- Three of these rings, stacked, help hold a robot's front leg arm at the right height and lengthen its bearing.
- They sit on one lower ring, 3 mm high, which slides on the deck. The arm's underside must be 12 mm above the deck.
- Arm, three rings and lower ring are glued into one hub, which turns on a fixed brass sleeve 4 mm in diameter and 16 mm long, standing on a 0.5 mm washer.
- The arm's end is round, 9 mm across.
- A fixed post, 5.4 mm across its corners, stands 8 mm from the pivot axis.
- The leg puts 120 N mm of bending into the hub.
- 1,800 a year; sheet thickness varies by 0.2 mm either way.

The stack has to make up 9 mm, which is three layers of 3 mm sheet. Laser-cut cast acrylic gives that without turning a bush, and it bonds well to an arm of the same material.

In the thickest sheet the five-layer hub is 5 × 3.2 = 16 mm high. Sleeve and washer together are 16.5 mm, so the hub still turns.

The 4.2 mm bore runs on the 4 mm sleeve with 0.2 mm of play. Through the three rings and the arm that makes a bearing about 12 mm long, which limits how far the leg can lean.

The outside is 9 mm, flush with the arm's end. It clears the post by 8 − 4.5 − 2.7 = 0.8 mm, so there is little room to grow. The glued face is still ample: 120 N mm on a 9 × 4.2 mm annulus is 120 / 68 = 1.8 MPa.

CAD program (OpenSCAD, mm):

```openscad
// Spacer ring.

$fn = 96;

SHEET = 3;
PIVOT_PLAY = 0.2;
SLEEVE_D = 4;
HUB_BORE = SLEEVE_D + PIVOT_PLAY;
ARM_W = 9;
eps = 0.01;

module ring(bore = HUB_BORE) {
    difference() {
        cylinder(h = SHEET, d = ARM_W);
        translate([0, 0, -eps])
            cylinder(h = SHEET + 2 * eps, d = bore);
    }
}

ring();
```
